Six pump chambers stand on each other, and this ring on top lets four studs pull them together. Heights count from the last chamber's shoulder.

- The shoulder is 240 mm across outside. The chamber goes on above it with a diameter of 237 mm, which centres your part. Its roof then rises to 16 mm at a neck 140 mm across, which ends at 34 mm.
- Four M8 studs stand at 90° on a radius of 125.5 mm, welded to straps 3 mm thick that run down outside the chambers. Their nuts press down on your part. Each stud yields at about 7.5 kN.
- Midway between them, on a radius of 107 mm, four rubber buffers press on its top. They are 20 mm across and 15 mm high, and are squeezed 1.5 mm against seats at 49.5 mm.

Water leaves the neck upward, passes over your part and goes down outside it, 140 m³/h, within a sleeve of 295 mm bore. It is clean, up to 80 °C, and may be chlorinated. 1,500 a year.

The buffers' seats are at 49.5 mm and the squeezed rubber takes 13.5 mm, so the ring's top lies at 36 mm. Its bore is 188 mm, which leaves a flat land under the whole of each buffer.

The studs stand outside the ring's 242 mm body. A full flange out to their nuts would halve the area where the water comes down, from 22,400 to 10,700 mm². So there are four ears, each 20 mm wide and 15 mm high. At the root, a stud at its yield gives 7,500 × 4.5 / (20 × 15² / 6) = 45 MPa.

Below, a recess fits over the chamber's 237 mm diameter with 0.05 mm radial play, and the rim presses on the shoulder. From there the underside slopes up and stays clear of the chamber's roof, so the nuts' force goes into the shoulder only.

Ears and hollow underside suit investment casting; only top, foot, recess and holes are cut. It is 316 because of the chlorine.

The model, in OpenSCAD:

```openscad
// Outlet ring.

$fn = 360;

BLEND = 3;
POST_R = 107;
STACK_R = 121;
LAP_R = 118.5;
LAP_H = 7.5;
LAP_PLAY = 0.05;
LAP_EDGE = 0.3;
OUTLET_H = 36;
OUTLET_BORE_R = 94;
OUTLET_KNEE = 16;
OUTLET_ROUND = 2;
STRAP_T = 3;
EAR_W = 20;
EAR_H = 15;
EAR_HOLE = 8.5;
STRAP_R = STACK_R + 1.5 * STRAP_T;
lap = LAP_R + LAP_PLAY;
eps = 0.01;

function arc(centre, r, from, to, steps = 24) =
    [for (k = [0 : steps]) let (a = from + (to - from) * k / steps)
        centre + r * [cos(a), sin(a)]];

module around(count, r = 0, z = 0, start = 0) {
    for (k = [0 : count - 1])
        rotate([0, 0, start + 360 * k / count])
            translate([r, 0, z])
                children();
}

// One ear, with the blends that run out into the rim.
module ear_outline() {
    blend_y = EAR_W / 2 + BLEND;
    blend_x = sqrt(pow(STACK_R + BLEND, 2) - pow(blend_y, 2));
    lean = atan2(blend_y, blend_x);
    polygon(concat(
        [[POST_R, -EAR_W / 2]],
        arc([blend_x, -blend_y], BLEND, 180 - lean, 90),
        arc([STRAP_R, 0], EAR_W / 2, -90, 90, 96),
        arc([blend_x, blend_y], BLEND, 270, 180 + lean),
        [[POST_R, EAR_W / 2]]
    ));
}

// Four ears for the straps' studs, blended into the rim.
module outlet_ears() {
    around(4, z = OUTLET_H - EAR_H)
        linear_extrude(height = EAR_H)
            ear_outline();
}

module ring() {
    rotate_extrude()
        polygon(concat(
            [[lap + LAP_EDGE, 0], [STACK_R, 0], [STACK_R, OUTLET_H]],
            arc([OUTLET_BORE_R + OUTLET_ROUND, OUTLET_H - OUTLET_ROUND], OUTLET_ROUND, 90, 180),
            [[OUTLET_BORE_R, OUTLET_KNEE], [lap, LAP_H + 1], [lap, LAP_EDGE]]
        ));
}

difference() {
    union() {
        ring();
        outlet_ears();
    }
    around(4, STRAP_R, OUTLET_H - EAR_H - eps)
        cylinder(h = EAR_H + 2 * eps, d = EAR_HOLE, $fn = 96);
}
```
